The head of our wooden rover kit stands on a pair of uprights. Design one that serves on both sides; 40,000 a year.

Datum: the deck's top, at the middle of the upright, which stands in a lengthwise plane. The deck has an 8.1 × 2.6 mm opening here. The head's floor plate has the same opening directly above, with its underside 56 mm over the deck. Both plates are 2.5 mm thick, and their far faces are free for the kit's 2 × 6 mm screws with 5 mm heads.

The rear of the face plate is 8.0 mm in front of the datum. The motor, 24.4 mm across, has its axis 19.95 mm behind and 8.6 mm to the inner side.

The head weighs about 12 g. A child may lift the whole rover by it, 1.7 N over the two uprights. Children build it, so there should be no wrong way up.

The load is tiny: 0.85 N of pull in each upright. What matters is that the head stands straight and that a child can't fit the part wrongly. A plain plate of 2.5 mm plywood, laser-cut, does both. It is the same at either end and on either face.

Between the shoulders it measures exactly 56 mm, which sets the head's height. It is 15.6 mm wide, which leaves 0.2 mm to the face plate in front and 2 mm to the motor behind. That width gives each 8 mm tenon a 3.8 mm shoulder on both sides, and those shoulders stop the head from nodding. Sideways the plate has only its thickness to stand on, so there it relies on working as a frame with its twin.

Each tenon is 2.2 mm high, with chamfered corners to find the opening. A 1.4 mm slit, 4.5 mm deep into the plate, takes the screw.

The part in CadQuery (millimetres):

```python
"""Post, drawn lying flat: x runs back, y up from the deck's top. The brief's datum is at x = 0, y = 0, halfway through the thickness (z = ply / 2)."""

import cadquery as cq

ply = 2.5  # set to the measured thickness of each batch; the mortises follow it
tenon_h, tenon_lead = 2.2, 0.4  # the tenon ends below the surface, so that the screw head bears on the mortised plate
slit_w, slit_reach = 1.4, 4.5
post_w = 15.6
post_h = 56
post_tenon = 8
MIN_Y = (True, False, False)


def tenons(body, length, *places):
    """Adds tenons to the body, each along +y of its place, with the slit for its screw."""
    tenon = (
        cq.Workplane("XY")
        .box(length, tenon_h, ply, centered=MIN_Y)
        .edges("|Z and >Y")
        .chamfer(tenon_lead)
    )
    slit = (
        cq.Workplane("XY")
        .box(slit_w, slit_reach + tenon_h, ply, centered=MIN_Y)
        .translate((0, -slit_reach, 0))
    )
    for place in places:
        body = body.union(cq.Workplane(obj=tenon.val().moved(place)))
        body = body.cut(cq.Workplane(obj=slit.val().moved(place)))
    return body


post = cq.Workplane("XY").box(post_w, post_h, ply, centered=MIN_Y)
post = tenons(
    post,
    post_tenon,
    cq.Location(cq.Vector(0, 0, 0), cq.Vector(0, 0, 1), 180),
    cq.Location(cq.Vector(0, post_h, 0)),
)

result = post
```
